Half of a toy robot's left thigh, on the side toward the other leg. Datum: the leg's seam; u back, v up from the floor, h toward the other leg; mm.

- Hip pin, 3.95 across, at (6, 152), fixed in a pelvis block whose face is at h = 13.8. A 6.4 collar on it begins at h = 0.05 and lies toward the outer half.
- The leg swings 8 degrees each way. A fixed 2.98 pin at (24, 152) must stop it.
- A rocker's round end, 5.4 across, enters at (34, 152).
- A link, 5 wide and 4.6 thick, runs down inside the leg from the fixed pin; its hub reaches h = 11.6. Two 0.9 leads pass too.
- Shin: it grips the thigh's lower end below v = 116, between u = -5.5 and 31, with seats at h = 12.55 and 3 mm pegs, 3.6 long, at (0, 92.5) and (19, 94).
- Knee cap, 24.8 across, at (4.5, 110), seated at h = 12.5; peg 4.6 x 4.8.
- Outer half: meets this one at the seam. A 2.6 x 8 tapping screw comes from its side at (-2.5, 154.5), where its socket takes a 5.2 boss that ends at h = -1.
- 50 N down the leg; 25 N fore and aft at the ankle, 110 below the hip.
- 60,000 a year.

The pelvis fixes the inner face: flat at 13.5 mm, 0.3 mm from the block. With a 1.6 mm ABS wall the inside is at 11.9 mm, and the link's hub still passes.

The hip pin runs in a long boss that starts 0.15 mm from the collar, with a 4.1 mm bore that opens toward the seam for draft. Because of that draft the straight pin bears only near the inner face: on 3 mm of length the 50 N make 50 / (3.95 x 3) = 4 MPa, a tenth of what ABS yields at. A web ties it to the screw boss.

The fixed pin passes through a slot in the flat wall, whose ends lie 8 degrees either side of level about the hip. That makes a stop without another piece. It is also the weak spot: 25 x 110 / 18 = 153 N on 3 x 1.6 mm is 32 MPa, so it needs a test. Above the slot's upper end the notch for the link leaves only a lip, 1.65 mm thick. With the flap's rear corner at (37, 157) the lip would be 1.9 mm high, and 153 N on two shear planes of that size is 24 MPa, about all that ABS bears in shear. So the corner is at (37, 160): the lip is 3.6 mm high and bears 13 MPa. With the leg at its stop that corner reaches v = 164.2, and the torso leaves room up to 166.5. The outer half's designer is asked to raise the same corner by 3 mm, so that the two rims meet. The rocker's end gets a 6.2 mm hole, since it tilts as the leg swings.

Below, a tongue 12.5 mm high goes into the shin, with sockets for its pegs and a round seat for the knee cap. The rim is notched for link and leads.

CAD program (build123d, mm):

```python
"""Left inner thigh. It is drawn as the right one, with x = u, y = v and z = h, and then mirrored: in the result x = -u, so x points forward."""

import math
from functools import cache
from itertools import pairwise
from build123d import *

WALL = 1.6
DRAFT = 1.5
RIB_DRAFT = 0.6
RELIEF = 0.5  # height of raised and sunk panels
LINE_WIDTH, LINE_DEPTH = 0.7, 0.35  # engraved panel lines
SHUT = 0.8  # the mould's halves meet this far under the skin
BELOW, ABOVE = -2, 75  # where forms and cutters begin and end along the pull
PILOT_D, PILOT_DEPTH = 2.1, 16
BOSS_D = 5.2
CLEAR_D = 2.9
BORE_D, TUBE_D = 5.3, 7.7  # the sunk screw holes
TUBE_FLOOR, SPIGOT = 1.6, 1.0
PEG_D = 3
PEG_L = 3.6
GLUE_GAP = 0.15  # between a glued peg and its hole


def polar(radius, angle, centre=(0, 0)):
    return centre[0] + radius * math.cos(math.radians(angle)), centre[1] + radius * math.sin(math.radians(angle))


def rect(u0, v0, u1, v1):
    return [(u0, v0), (u1, v0), (u1, v1), (u0, v1)]


def sides(outline):
    """Each side's first corner and outward normal."""
    ends = list(pairwise([*outline, outline[0]]))
    turn = math.copysign(1, sum(a[0] * b[1] - a[1] * b[0] for a, b in ends))
    return [(a, (turn * (b[1] - a[1]) / math.dist(a, b), turn * (a[0] - b[0]) / math.dist(a, b))) for a, b in ends]


def shrunk(outline, by):
    edges = sides(outline)
    return [tuple(p[k] - by * (m[k] + n[k]) / (1 + dot(m, n)) for k in (0, 1)) for (_, m), (p, n) in pairwise([edges[-1], *edges])]


def strip(path, width=LINE_WIDTH):
    """The outline of a line of that width along an open path."""
    normals = [((b[1] - a[1]) / math.dist(a, b), (a[0] - b[0]) / math.dist(a, b)) for a, b in pairwise(path)]
    mitres = [[(m[k] + n[k]) / (1 + dot(m, n)) * width / 2 for k in (0, 1)]
              for m, n in pairwise([normals[0], *normals, normals[-1]])]
    return [(p[0] + m[0], p[1] + m[1]) for p, m in zip(path, mitres)] + [(p[0] - m[0], p[1] - m[1])
            for p, m in zip(path, mitres)][::-1]


def dot(a, b):
    return sum(p * q for p, q in zip(a, b))


def lean(angle):
    return math.tan(math.radians(angle))


def sewn(polygons):
    return Solid(Shell([Face(Wire.make_polygon(corners)) for corners in polygons]))


def prism(outline, h0=BELOW, h1=ABOVE, draft=0.0):
    """An extrusion from h0, where the outline holds, to h1; with draft it narrows on its way."""
    first, last = [(*p, h0) for p in outline], [(*p, h1) for p in shrunk(outline, abs(h1 - h0) * lean(draft))]
    return sewn([first, last, *([first[k - 1], first[k], last[k], last[k - 1]] for k in range(len(first)))])


def rod(at, d, h0=BELOW, h1=ABOVE, draft=0.0):
    """A round pin from h0, where it is d across, to h1; with draft it narrows on its way."""
    plane = Plane((*at, h0), x_dir=(0.6, 0.8, 0), z_dir=(0, 0, h1 - h0))
    return Solid.make_cone(d / 2, d / 2 - abs(h1 - h0) * lean(draft), abs(h1 - h0), plane) if draft else Solid.make_cylinder(d / 2,
            abs(h1 - h0), plane)


def bore(at, d, top, low=BELOW):
    """A cored hole that is d across at height top and opens toward the core."""
    return rod(at, d, top, low, -RIB_DRAFT)


def turned(profile, plane=Plane.XY):
    """A profile of (radius, height) revolved about the plane's normal."""
    return Solid.revolve(Face(Wire.make_polygon([plane.from_local_coords((r, 0, h)) for r, h in profile])), 360,
                         Axis(plane.origin, plane.z_dir))


def fused(*solids):
    flat = [s for item in solids for s in (item if isinstance(item, list) else [item])]
    whole = flat[0].fuse(*flat[1:]) if flat[1:] else flat[0]
    return Compound(whole) if isinstance(whole, list) else whole


def less(shape, *cutters):
    return Compound(shape.cut(*cutters).solids())


def common(shape, *others):
    return Compound([s for other in others if (shared := shape.intersect(other)) for s in shared.solids()])


def cutter(outline):
    return prism(outline, BELOW - 1) if isinstance(outline, list) else outline


def level(h):
    return [((0, 0, 1), h)]


def trimmed(planes):
    """The corners of each plane's face on the convex body that all the planes bound."""
    faces = []
    for normal, distance in planes:
        frame = Plane(Vector(normal) * distance, z_dir=normal)
        corners = [tuple(frame.origin + frame.x_dir * u + frame.y_dir * v) for u, v in rect(-900, -900, 900, 900)]
        for other, limit in planes:
            over = [dot(other, p) - limit for p in corners]
            if max(over, default=0) > 1e-7:
                kept = []
                for (a, s), (b, t) in pairwise([*zip(corners, over), (corners[0], over[0])]):
                    kept += [a] * (s <= 0) + ([tuple(p + (q - p) * s / (s - t) for p, q in zip(a, b))] if s * t < 0 else [])
                corners = kept
        corners = [p for k, p in enumerate(corners) if math.dist(p, corners[k - 1]) > 1e-6]
        faces.append(corners if len(corners) > 2 else [])
    return faces


class Form:
    """solid(inset) is the body with all its faces moved inward by inset; skin() is the body with its surface details."""

    raised = sunk = lines = ()

    def dress(self, raised=(), sunk=(), lines=()):
        self.raised, self.sunk, self.lines = raised, sunk, lines
        return self

    def layer(self, outlines, inset):
        return common(self.solid(inset), *map(cutter, outlines)).solids()

    def skin(self):
        body = self.solid(0)
        for outlines, depth in ((self.sunk, RELIEF), ([strip(p) if isinstance(p, list) else p for p in self.lines], LINE_DEPTH)):
            if outlines:
                body = less(body, less(fused(*map(cutter, outlines)), self.solid(depth),
                                       prism(rect(-400, -400, 400, 400), BELOW - 2, BELOW + 0.7)))
        return fused(body, *self.layer(self.raised, -RELIEF)) if self.raised else body


class Block(Form):
    """A convex outline, extruded with draft up to its roof faces. bevel chamfers the roof's rim (one size, or one for each side),
    edge rounds all edges, and corner only those that run along v."""

    def __init__(self, outline, *roofs, bevel=0, edge=0, corner=0, draft=DRAFT):
        cos, sin = math.cos(math.radians(draft)), math.sin(math.radians(draft))
        walls = [((n[0] * cos, n[1] * cos, sin), dot(n, p) * cos) for p, n in sides(outline)]
        roofs = [f for roof in roofs for f in (roof if isinstance(roof, list) else level(roof))]
        self.planes, self.edge, self.corner = walls + roofs, edge, corner
        faces = trimmed([*self.planes, ((0, 0, -1), -BELOW)])
        for (wall, _), corners, size in zip(walls, faces, bevel if isinstance(bevel, tuple) else [bevel] * len(walls)):
            for roof, distance in roofs if size else []:
                rim = [p for p in corners if abs(dot(roof, p) - distance) < 1e-6]
                if len(rim) == 2 and math.dist(*rim) > 1.5 * size and dot(wall, roof) < 0.8:
                    normal = tuple((Vector(wall) + Vector(roof)).normalized())
                    self.planes.append((normal, dot(normal, rim[0]) - size * math.sqrt((1 - dot(wall, roof)) / 2)))

    @cache
    def solid(self, inset=0.0):
        radius = self.edge - inset if self.edge and self.edge - inset > 0.25 else 0
        body = sewn(filter(None, trimmed([*((n, d - inset - radius) for n, d in self.planes), ((0, 0, -1), -BELOW)])))
        if self.corner:
            return body.fillet(self.corner - inset, [e for e in body.edges() if abs(e.tangent_at().Y) > 0.9 and e.center().Z > 1])
        return body.offset_3d([], radius, kind=Kind.ARC) if radius else body


class Post(Form):
    """A round boss along the pull: flat on top with a chamfer, or domed up to crown."""

    def __init__(self, at, d, h, bevel=0, crown=0, draft=DRAFT):
        self.at, self.r, self.h, self.bevel, self.crown, self.draft = at, d / 2, h, bevel, crown, draft

    @cache
    def solid(self, inset=0.0):
        plane, r, slope = Plane((*self.at, 0), x_dir=(0.6, -0.8, 0)), self.r - inset, lean(self.draft)
        top, bevel = (self.crown or self.h) - inset + bool(self.crown), max(self.bevel - 0.6 * inset, 0) * bool(self.bevel)
        rim = [(r - (top - bevel - self.h) * slope, top - bevel),
               (r - (top - self.h) * slope - bevel, top)] if bevel else [(r - (top - self.h) * slope, top)]
        body = turned([(0, BELOW), (r + (self.h - BELOW) * slope, BELOW), *rim, (0, top)], plane)
        if not self.crown:
            return body
        ball = (self.r**2 + (self.crown - self.h) ** 2) / (2 * (self.crown - self.h))
        dome = Solid.make_sphere(ball - inset, Plane((*self.at, self.crown - ball), x_dir=(0, 0, -1), z_dir=(1, 0, 0)))
        return common(body, fused(dome, rod(self.at, 2 * (ball - inset) - 0.2, BELOW - 60, self.crown - ball)))


class Swell(Form):
    """A smooth body lofted along v through rows (v, u0, u1, h). fullness 2 is an ellipse, 4 nearly square."""

    def __init__(self, rows, fullness=2.5):
        self.rows, self.fullness = rows, fullness

    def section(self, v, u0, u1, h, tilt):
        middle, half, power = (u0 + u1) / 2, (u1 - u0) / 2, self.fullness
        high, points = h - BELOW, []
        for k in range(17):
            cos, sin = math.cos(k * math.pi / 16), math.sin(k * math.pi / 16)
            reach = (abs(cos) ** power + sin**power) ** (-1 / power)
            rise = high * sin * reach
            points.append(Vector(middle + (half - rise * lean(DRAFT)) * cos * reach, v + (rise + BELOW) * tilt, BELOW + rise))
        return Wire([Edge.make_spline(points, parameters=list(range(17))), Edge.make_line(points[-1], points[0])])

    @cache
    def solid(self, inset=0.0):
        rows, last, sections = self.rows, len(self.rows) - 1, []
        for k, (v, u0, u1, h) in enumerate(rows):
            a, b = rows[max(k - 1, 0)], rows[min(k + 1, last)]
            end = (k == 0) - (k == last)
            slopes = [(q - p) / (b[0] - a[0]) for p, q in zip(a[1:], b[1:])]
            sizes = [size + inset * (way * math.hypot(1, slope) + end * slope)
                     for size, slope, way in zip((u0, u1, h), slopes, (1, -1, -1))]
            sections.append(self.section(v + end * inset, *sizes, end * lean(DRAFT)))
        return less(Solid.make_loft(sections), slab(-60, BELOW + 0.4)).solid()

    def groove(self, v, angles, width=1.0, depth=0.6):
        """A cutter for a groove round the body at v, between the first and the last of the angles."""
        skin, centre = self.solid().faces().sort_by(SortBy.AREA)[-1], Vector(sum(self.rows[len(self.rows) // 2][1:3]) / 2, v, 0)
        rays = [Vector(self.rows[len(self.rows) // 2][2] - centre.X, 0, 0) * math.cos(math.radians(a)) + Vector(0, 0,
                    17) * math.sin(math.radians(a)) for a in angles]
        hits = [max((hit for hit, _ in skin.find_intersection_points(Axis(centre, ray))), key=ray.dot) for ray in rays]
        floor = [hit - skin.normal_at(hit) * depth for hit in hits]
        path = [(p.X, p.Z) for p in floor] + [(floor[-1].X, floor[-1].Z + 6), (floor[0].X - 6, floor[-1].Z + 6),
                                              (floor[0].X - 6, floor[0].Z + 1)]
        first, last = ([(u, v + s * (width / 2 + (h - floor[0].Z) * lean(1)), h) for u, h in path] for s in (-1, 1))
        return sewn([first, last, *([first[k - 1], first[k], last[k], last[k - 1]] for k in range(len(first)))])


class Steel:
    """What a toolmaker needs beside the piece: the forms that the core fills, and what else belongs to core, cavity and slides."""

    def __init__(self, forms=(), shut=SHUT, parting=0.0):
        self.forms, self.shut, self.parting, self.core, self.cavity, self.slides, self.mirrored = forms, shut, parting, [], [], [], False

    def __deepcopy__(self, _):
        return self


def slab(h0, h1):
    return prism(rect(-400, -400, 400, 400), h0, h1)


def shell(half, forms, trim=(), wall=WALL):
    """Hollows the forms to an even wall, open at the parting plane; trim is solid detail that stands on them."""
    half.steel = Steel(forms, wall / 2)
    half.outside = less(slab(-0.5, ABOVE + 5), *(form.solid(wall / 2) for form in forms))
    add(less(fused(*(item.skin() if isinstance(item, Form) else item for item in [*forms, *trim])), slab(-60, 0),
             *(form.solid(wall) for form in forms)))


def inside(half, *solids):
    """Ribs and bosses, each ended in the wall."""
    if solids:
        add([less(solid, half.outside) for solid in solids])


def remove(*solids):
    add(list(solids), mode=Mode.SUBTRACT)


def notch(half, *forms):
    """Openings in the rim, which the core forms."""
    remove(*(form.solid(0) for form in forms))
    half.steel.core += [form.solid(0) for form in forms]


def gap(outline, h):
    return Block(outline, h, draft=RIB_DRAFT)


def rib(outline, h):
    """A rib whose tip has this outline at height h."""
    return prism(outline, h, ABOVE, -RIB_DRAFT)


def wells(half, places, d, floor, wall=WALL):
    """Round pockets sunk from the outside."""
    inside(half, *(rod(at, d + 2 * wall, floor - wall, ABOVE, -RIB_DRAFT) for at in places))
    remove(*(rod(at, d, floor, ABOVE, -RIB_DRAFT) for at in places))
    half.steel.cavity += [rod(at, d + wall, floor - wall / 2, ABOVE, -RIB_DRAFT) for at in places]


def screw_tubes(half, places, meet=SPIGOT):
    """Sunk screw holes. Each tube ends in a socket that takes the other half's boss at height meet."""
    inside(half, *(rod(at, TUBE_D, meet - SPIGOT, ABOVE, -RIB_DRAFT) for at in places))
    low = -max(meet, SPIGOT) - 0.3
    hole = [(0, low), (BOSS_D / 2 + 0.12 - low * lean(1), low), (BOSS_D / 2 + 0.08, 0), (CLEAR_D / 2, 0), (CLEAR_D / 2, TUBE_FLOOR),
            (BORE_D / 2, TUBE_FLOOR),
            (BORE_D / 2 + 90 * lean(RIB_DRAFT), 90 + TUBE_FLOOR), (0, 90 + TUBE_FLOOR)]
    remove(*(turned(hole, Plane((*at, meet), x_dir=(0.8, 0.6, 0))) for at in places))
    half.steel.cavity += [rod(at, BORE_D + 1, meet + TUBE_FLOOR / 2, ABOVE + 20, -RIB_DRAFT) for at in places]


def pilot(at, mouth, end, d=PILOT_D):
    """A cored hole from height mouth to end that narrows to d within 3 mm."""
    return rod(at, d + 7 * lean(RIB_DRAFT), mouth - math.copysign(0.5, end - mouth), end, RIB_DRAFT)


def bosses(half, places, tip=-SPIGOT, d=BOSS_D, hole=PILOT_D, depth=PILOT_DEPTH):
    """Bosses that end at height tip, cored down to the wall or to depth."""
    inside(half, *(rod(at, d, tip, ABOVE, -RIB_DRAFT) for at in places))
    room = [form.solid(2 * half.steel.shut) for form in half.steel.forms]
    roof = lambda at: max(hit.Z for solid in room for hit, _ in solid.find_intersection_points(Axis((*at, 0), (0, 0, 1))))
    remove(*(pilot(at, tip, min(tip + depth, roof(at) - 0.1), hole) for at in places))


def done(half, steel=None):
    part = Part(half.part.solids())
    part.steel = steel or half.steel
    return part


HIP = (6, 152)
STRIDE = 8  # each way
LINK_BEHIND, ROCKER_BEHIND = 18, 28  # behind the hip
LINK_TOP = (HIP[0] + LINK_BEHIND, HIP[1])
PIN_D = 3
PIN_PLAY = 0.15
HIP_PIN_D = 3.95
HIP_PIN_STUB = 9.5
PIN_HEAD_H = 1.2
LINK_T = 4.6
ROCKER_END_D = 5.4
KNEE, KNEE_CAP_D, KNEE_SEAT = (4.5, 110), 24.8, 12.5
CAP_PEG_D, CAP_PEG_L = 4.6, 4.8
THIGH_PLATE = 13.5  # the flat inner face
THIGH_SCREW = (-2.5, 154.5)
THIGH_ROWS = [(112.2, -10, 30, 13), (118, -14.5, 33, 15), (126, -18.5, 35.5, 16.8), (135, -20.5, 36.5, 17.5),
              (144, -19.5, 34.5, 16.8), (151, -16, 29, 14.5), (157, -10, 21, 11), (161, -3, 13, 7)]
THIGH_RIBS, THIGH_RIB_PITCH, THIGH_RIB_LOW = 16, 2.1, 118.5
THIGH_BAND, THIGH_BAND_SIDE = (163, 152, 143, 134), (125, 116)  # the ribbed band, by angles round the thigh, and its run on over the outer side
TONGUE = [(-5.5, 116), (-5.5, 91), (-2.5, 88), (29.5, 88), (31, 116)]  # the thigh's end inside the shin
TONGUE_PEGS = [(0, 92.5), (19, 94)]
KNEE_BARREL = (27, 105)


def thigh_root():
    return [Block(TONGUE, KNEE_SEAT, draft=RIB_DRAFT), Post(KNEE_BARREL, 17, 12, bevel=3.5)]


@cache
def thigh(inner):
    bulge = Swell([(v, u0, u1, min(h, THIGH_PLATE - 0.4) if inner else h) for v, u0, u1, h in THIGH_ROWS], 3.2)
    if not inner:
        bulge.dress(lines=[[(4, 120), (5, 129), (10, 138), (19, 145)], [(15.5, 142), (23, 132), (19, 124)]])
    back = Block([(10, 104), (31.5, 104), (37, 122), (38.5, 134), (37, 146), (10, 146)], 9, edge=0.8)
    # the flap's top edge leaves a lip 3.6 high above the slot in which the link's pin stops the leg
    flap = Block([(-3, 123), (33, 123), (43.5, 143), (43.5, 148), (37, 160), (6, 160), (-4, 157), (-9, 146)],
                 THIGH_PLATE if inner else 6.6, edge=0.8)
    tongue, barrel = thigh_root()
    barrel.dress(sunk=[strip([polar(4.5, a, KNEE_BARREL), polar(7.7, a, KNEE_BARREL)], 1.4) for a in (-40, 0, 40)])
    with BuildPart() as half:
        shell(half, [bulge, back, flap, tongue, barrel])
        remove(*(bulge.groove(THIGH_RIB_LOW + k * THIGH_RIB_PITCH, THIGH_BAND + THIGH_BAND_SIDE * (not inner))
                 for k in range(THIGH_RIBS)))
        wells(half, [KNEE], KNEE_CAP_D + 0.4, KNEE_SEAT + 0.02)
        # ways for link and leads, and a window in the rear rim
        notch(half, gap(rect(9, 86, 27.8, 91), KNEE_SEAT - WALL - 0.2),
              gap(rect(11, 154, 28.5, 164), THIGH_PLATE - WALL - 0.05 if inner else 4),
              gap([(39.5, 143.5), (46, 143.5), (46, 158), (39.5, 158)], 5))
        inside(half, rod(KNEE, CAP_PEG_D + 2.6, KNEE_SEAT - CAP_PEG_L, KNEE_SEAT - 0.5, -DRAFT),
               *(rod(at, PEG_D + 3.2, KNEE_SEAT - PEG_L, KNEE_SEAT - 0.5, -DRAFT) for at in TONGUE_PEGS))
        holes = [bore(KNEE, CAP_PEG_D + GLUE_GAP, KNEE_SEAT + 0.5, 5),
                 *(bore(at, PEG_D + GLUE_GAP, KNEE_SEAT + 0.5, 5) for at in TONGUE_PEGS)]
        # the hip pin runs in a boss of each half, and its collar lies between the two
        tip = 0.2 if inner else PIN_HEAD_H + 0.1
        inside(half, rod(HIP, HIP_PIN_D + 3.4, tip, ABOVE, -RIB_DRAFT), rib(strip([HIP, THIGH_SCREW], 4.4), 1.8))
        holes.append(bore(HIP, HIP_PIN_D + PIN_PLAY, THIGH_PLATE + 1 if inner else HIP_PIN_STUB + 0.4))
        if inner:
            bosses(half, [THIGH_SCREW])
            ends = [polar(LINK_BEHIND, a, HIP) for a in (-STRIDE, STRIDE)]  # the link's pin meets the ends of this slot: the leg's stops
            rocker = HIP[0] + ROCKER_BEHIND
            holes += [*(rod(at, PIN_D + 0.1, 5) for at in ends), prism(strip(ends, PIN_D + 0.8), 5),
                      rod((rocker, HIP[1]), ROCKER_END_D + 0.8, 5)]
        else:
            screw_tubes(half, [THIGH_SCREW])
            inside(half, rod(LINK_TOP, 3.6, LINK_T / 2 + PIN_HEAD_H + 0.3, ABOVE, -RIB_DRAFT))  # backs the head of the link's pin
        remove(*holes)
    return done(half)


def sunk(half, places, meet=SPIGOT):
    return [half * Pos(*at, meet + TUBE_FLOOR) for at in places]


part = thigh(inner=True)

twin = Part(mirror(part, Plane.YZ).solids())
twin.steel = part.steel
twin.steel.mirrored = True

result = twin
```
